- Two of these pieces, one turned half round about the vertical, enclose the cartridges of an air humidifier. Wet exhaust air flows inside.
- Datum: the humidifier's middle, at the lower edge of its end sheets. x across, y along, z up.
- End sheets: 5083, 8 mm thick, inner faces at y ±52, covering x ±118, z 0 to 197. M5 screw ends stand out up to 9 mm in from their edges, and up to 11.5 mm in at the corners.
- Cartridges: x 4 to 100 on each side, z 31 to 135. Little air may slip past their flanks.
- Exhaust ports in both end sheets, at z 163: 33 mm across at x 18, and 31 mm across at x 86.
- Each half needs a float drain at its lowest level, M8 × 1, 24 mm across. The deck below is open to x ±72.
- Pressure: at most 1.8 bar above outside.
- Saturated air at up to 80 °C.
- 600 a year.

A folded U, closed by its twin, makes the whole shell from one pattern, with lengthwise seams only in the middle of roof and floor.

- **Material and process:** 5083 sheet, which stands wet air and welds to the end sheets. Long spells above 65 °C can make it prone to stress corrosion, which is to be tested. It is cut by laser and folded twice, with 6 mm inside radii.
- **Thickness:** 4 mm. Taken as a strip resting on the two end sheets, the flat wall sees 0.18 × 104² / 8 / (4² / 6) = 91 MPa, against about 125 MPa for 5083 softened by welding. With 3 mm it would be 162 MPa.
- **Size:** 104 mm long, 106 mm from the middle to the outside, 173 mm high. The wall passes the cartridge 2 mm away, so little exhaust slips by. The roof clears the ports by 1.5 mm and the wall by 0.5 mm, and the outside, rounded at the corners, stays 3 mm clear of the screws.
- **Drain:** a hole for M8 × 1 in the flat floor, 30 mm from the middle, tapped once the shell is welded. Turned round, the twin has its own.

The model, in CadQuery:

```python
"""Humidifier shell, drawn in engine position: the brief's datum lies at (28, 217, 41)."""

import cadquery as cq

RAIL_H = 30
DECK_Z = RAIL_H + 5
BEND_RATIO = 1.5  # inside radius, in walls
HUMIDIFIER_X, HUMIDIFIER_Y, HUMIDIFIER_Z = (-90, 146), (132, 302), (DECK_Z + 6, 238)


def inset(span, by):
    return span[0] + by, span[1] - by


SHELL_Y = inset(HUMIDIFIER_Y, 33)
SHELL_T = 4
HUMIDIFIER_MIDDLE = (sum(HUMIDIFIER_X) / 2, sum(HUMIDIFIER_Y) / 2)
SHELL_X, SHELL_Z = (inset(span, 12) for span in (HUMIDIFIER_X, HUMIDIFIER_Z))
SHELL_DRAIN = (HUMIDIFIER_MIDDLE[0] - 30, HUMIDIFIER_MIDDLE[1], SHELL_Z[0])


def half_block(by, radius):
    """The left half of the shell's envelope, inset and rounded along Y."""
    x = SHELL_X[0] + by
    z = inset(SHELL_Z, by)
    return (
        cq.Workplane("XY", origin=(x, SHELL_Y[0], z[0]))
        .box(HUMIDIFIER_MIDDLE[0] - x, SHELL_Y[1] - SHELL_Y[0], z[1] - z[0], centered=False)
        .edges("|Y and <X")
        .fillet(radius)
    )


shell = half_block(0, (BEND_RATIO + 1) * SHELL_T).cut(half_block(SHELL_T, BEND_RATIO * SHELL_T))
drain = cq.Workplane("XY", origin=SHELL_DRAIN).circle(8 / 2).extrude(SHELL_T)

result = shell.cut(drain)
```
